A sheet-steel cover closes the back of a laboratory machine's column, and its lower edge needs something to be screwed to, on top of the base plate. Taking the middle of the cover's inner face at plate level as datum, the cover has two 3.4 mm holes at x ±30 mm, 6 mm up, and is flat for 44 mm to each side before its corners curve; the base plate, 10 mm thick, has M4 threads at x ±18, 6 mm in front of the cover, and a rubber collar starts 19.5 mm in front of it. It bears only the pull of the cover's screws, may meet spilled liquid and 70 % ethanol, and is needed 150 times a year.

Both rows of holes lie 6 mm from the corner between plate and cover. A square bar of 12 x 12 mm therefore has each hole in the middle of a face, and ends 7.5 mm before the collar.

One bar serves both cover screws. It is 76 mm long, so it stops 6 mm short of the cover's curved corners on each side and lies flat against the sheet.

Two plain 4.5 mm holes run down through it for the screws into the base plate. M4 x 20 screws leave 20 - 12 = 8 mm for the plate's threads. The two M3 threads for the cover run through from behind. The holes are 12 mm apart along the bar, so they don't meet.

At 150 a year it is simply milled from aluminium, with the cover threads drilled in a jig. Anodising protects it from spills.

The part in build123d (millimetres):

```python
"""Cleat. The origin is the middle of its underside, 6 mm in front of the cover's inner face; y points to the cover, z up."""

from build123d import *

UP = (0, 0, 1)
BACK = (0, 1, 0)


def grid(xs, ys):
    return [(x, y) for y in ys for x in xs]


def row(count, pitch, middle=0):
    return [middle + (k - (count - 1) / 2) * pitch for k in range(count)]


CLEAR = {2.5: 2.9, 3: 3.4, 4: 4.5, 5: 5.5}
TAPPED = {2.5: 8, 3: 10, 4: 12, 5: 17}  # depth of blind holes
SHEET = 1.5
COLUMN_BACK = 230
INSIDE_BACK = COLUMN_BACK - SHEET
CLEAT, COVER_XS = 12, row(2, 60)
CLEAT_BOLTS = grid(row(2, 36), [INSIDE_BACK - CLEAT / 2])


def rect(xs, ys, r=0, mode=Mode.ADD):
    """A rectangle between two x and two y."""
    with Locations((sum(xs) / 2, sum(ys) / 2)):
        size = xs[1] - xs[0], ys[1] - ys[0]
        return RectangleRounded(*size, r, mode=mode) if r else Rectangle(*size, mode=mode)


def slab(xs, ys, zs, r=0, mode=Mode.ADD):
    """That rectangle, extruded between two heights."""
    with BuildSketch(Plane.XY.offset(zs[0])) as outline:
        rect(xs, ys, r)
    extrude(outline.sketch, zs[1] - zs[0], dir=UP, mode=mode)


def about(size, middle=0):
    return row(2, size, middle)


def facing(point, out):
    return Plane(point, z_dir=out).location


def drill(points, z, d, depth=None, out=UP):
    """Holes from a face that looks toward out; without a depth they are blind threads."""
    with Locations(*[facing((x, y, z), out) for x, y in points]):
        Cylinder(d / 2, depth or TAPPED[d], align=(Align.CENTER, Align.CENTER, Align.MAX), mode=Mode.SUBTRACT)


with BuildPart() as cleat:
    slab(about(76), about(CLEAT), (0, CLEAT))
    drill([(x, 0) for x, _ in CLEAT_BOLTS], CLEAT, CLEAR[4], CLEAT)
    drill(grid(COVER_XS, [CLEAT / 2]), CLEAT / 2, 3, CLEAT, BACK)

result = cleat.part
```
